A rail-mounted surge protector clamps each supply wire in a cage that a screw draws forward. The screw turns in place with its tip on a copper strap. Distances run forward from that strap's front face.

- The cage is tapped M5 x 0.8 through 3.05 mm. Its thread starts 0.3 mm from the strap and travels 8 mm forward.
- A plastic shoulder 13.9 mm forward takes the driver's push. It leaves 2.7 mm beside the axis.
- A plastic collar 18.2 mm forward, with a 6.5 mm hole, must keep the screw captive and take its thrust when loosened.
- Ribs beside the outer end stand 8.4 mm apart.
- Drivers: PZ2, or a flat blade 1.2 mm thick and up to 6 mm wide, through the 6.5 mm hole.
- Torque 2.5 N·m, about 2500 N along the screw.
- Indoor air; 600,000 a year.

The tip pushes on the strap, so the shank is in compression: 2500 N on M5's 14.2 mm² is about 176 MPa. Hardened boron steel carries that easily. At 600,000 a year I cold head the blank, roll the thread and plate it with zinc.

The shank is 14 mm long. The cage's thread ends 11.35 mm from the tip at full travel, and mine runs 13.1 mm, leaving a 0.9 mm plain neck.

The head is 8 mm across and 4 mm high. It sits between shoulder and collar with 0.3 mm of play in all, and overlaps the 6.5 mm hole by 0.75 mm all round, so it cannot come out.

For both drivers the head has a cross recess 2.8 mm deep under a slot 1.3 mm wide and 1.3 mm deep. The recess has straight walls and no undercut, so the heading punch can withdraw. Its centre cone leaves 0.6 mm of head above the shank.

The model, in OpenSCAD:

```openscad
// Terminal screw. M5, with a slot over a cross recess and its four flutes.
// z runs forward from the head's underside; the tip meets the strap's front face at z = -14.

$fn = 96;

// for a PZ2 bit or a 1.2 blade
CROSS_L = 5;
CROSS_W = 1.2;
CROSS_DEPTH = 2.8;
DRIVER_W = 1.3;
DRIVER_DEPTH = 1.3;

CONE_D = 3;
CONE_DEPTH = 3.4;
FLUTE_ROOT = 1;
FLUTE_TIP = [2, 1.8];
QUARTER = [
    [CROSS_L / 2, -CROSS_W / 2],
    [CROSS_L / 2, CROSS_W / 2],
    [FLUTE_ROOT, CROSS_W / 2],
    FLUTE_TIP,
    [FLUTE_TIP.y, FLUTE_TIP.x],
    [CROSS_W / 2, FLUTE_ROOT]
];
RECESS = [
    for (a = [0 : 90 : 270], p = QUARTER)
        [p.x * cos(a) - p.y * sin(a), p.x * sin(a) + p.y * cos(a)]
];
THREAD = 5;
SHANK = 14;
HEAD_D = 8;
HEAD_H = 4;
HEAD_R = 0.3;
eps = 0.01;

module half() {
    polygon(concat(
        [
            [0, -SHANK],
            [THREAD / 2, -SHANK],
            [THREAD / 2, 0],
            [HEAD_D / 2, 0]
        ],
        [
            for (a = [0 : 5 : 90])
                [HEAD_D / 2 - HEAD_R + HEAD_R * cos(a), HEAD_H - HEAD_R + HEAD_R * sin(a)]
        ],
        [
            [CONE_D / 2, HEAD_H],
            [0, HEAD_H - CONE_DEPTH]
        ]
    ));
}

module screw() {
    difference() {
        rotate_extrude() half();

        // as deep as ISO 4757 size 2, but with straight walls
        translate([0, 0, HEAD_H - CROSS_DEPTH])
            linear_extrude(height = CROSS_DEPTH + eps)
                polygon(RECESS);

        translate([0, 0, HEAD_H])
            cube([2 * HEAD_D, DRIVER_W, 2 * DRIVER_DEPTH], center = true);
    }
}

screw();
```
